Wires pass through the middle of a robot joint. A tube keeps them off the fast motor shaft and also carries the ring that measures the joint's angle, so it must never slip in its flange.

- Datum: the tube's front end, flush with the flange.
- Aluminium output flange: Ø17 bore, from 0 to 8. It may run 60 °C above room temperature.
- A lip seal for Ø17 runs on the tube from 16.5 to 19.5, at up to 2,020 rpm, in grease.
- Bearing 17 × 26 × 5, from 125 to 130, slides on.
- Magnet ring, bore 16.97, from 130 to 136, lightly pressed and removable.
- The motor shaft round it has an 18.5 mm bore. A circuit board begins at 137.
- Inside: a 6 mm bundle of wires that twists by a turn either way. A grommet in each end of the tube guards it, with a sleeve 6 mm deep and a 0.8 mm wall.
- Yearly need: 600.

The seal's lip rubs at 1.8 m/s, so the surface must be hard and must not rust. Stainless 420 tube is sawn to 136 mm, hardened and ground.

Grinding gives two diameters. The first 8 mm are 17.05 mm, for a press of 0.05 mm in the flange. Aluminium grows more than this steel, and 60 °C takes about 0.014 mm of that press, so some 0.036 mm is left to hold the angle. The rest is 16.99 mm: it slides through the bearing and still grips the magnet ring by 0.02 mm.

The wall is 1.5 mm. That leaves a 14 mm bore, or 12.4 mm inside the grommets, twice the bundle's width, so the wires can twist freely. Outside, 0.75 mm remains to the motor shaft. Both ends have a 0.5 mm chamfer, one to lead into the flange and the other to pass the seal's lip and the bearing without cutting or catching.

The model, in CadQuery:

```python
"""Large cable tube. Hardened, for the lip seal that runs on it. Its chamfered ends lead into the flange, and through the seal and the bearing.
The front end lies at z = -82, since z starts at the axis of the joint's side port."""

import cadquery as cq

LEAD = 0.5  # lead-in chamfer
TUBE_PRESS = 0.05  # the steel cable tube stays tight in its warm aluminium flange
BEARING_PRESS = 0.01
BEARINGS = {"6805": (25, 37, 7)}
POST_HEIGHT = 7
PLATE = 6
CLUTCH = 8  # the brake's slip clutch: its length
SPRING = 1  # wave spring as fitted
DISC = 1
READER = 3
READER_GAP = 1

tube_d, tube_wall = 17, 1.5
front = 81  # side port's axis to the front face
gear_lengths = (7, 14, 23, 4)  # room for the seal, circular spline, crossed roller bearing, flexspline's brim
shield = 5
stator = (115, 70, 42)  # outside, bore, length

# The levels along the axis, from the output to the cap.
z_floor = -front - 1
z_spline = gear_lengths[0] - front
z_seat = sum(gear_lengths) - front
z_shield = z_seat + shield
z_stator = z_shield + 1.5
z_bulkhead = z_stator + stator[2] + 1.5
z_spring = z_bulkhead + BEARINGS["6805"][2]
z_hub = z_spring + SPRING + 3
z_clutch = z_hub + 1
z_disc = z_clutch + CLUTCH
z_plate = z_disc + DISC + READER_GAP + READER
z_board = z_plate + PLATE + POST_HEIGHT

# Ground diameters of the cable tube: pressed into the flange, then a sliding fit in its bearing.
press, start, step = tube_d + TUBE_PRESS, z_floor, z_spline
slide, end = tube_d - BEARING_PRESS, z_board - 1
bore = tube_d - 2 * tube_wall

tube = (
    cq.Workplane("XY", origin=(0, 0, start))
    .circle(press / 2)
    .extrude(step - start)
    .faces(">Z")
    .workplane()
    .circle(slide / 2)
    .extrude(end - step)
    .faces("<Z or >Z")
    .edges()
    .chamfer(LEAD)
    .faces(">Z")
    .workplane()
    .hole(bore)
)

result = tube
```
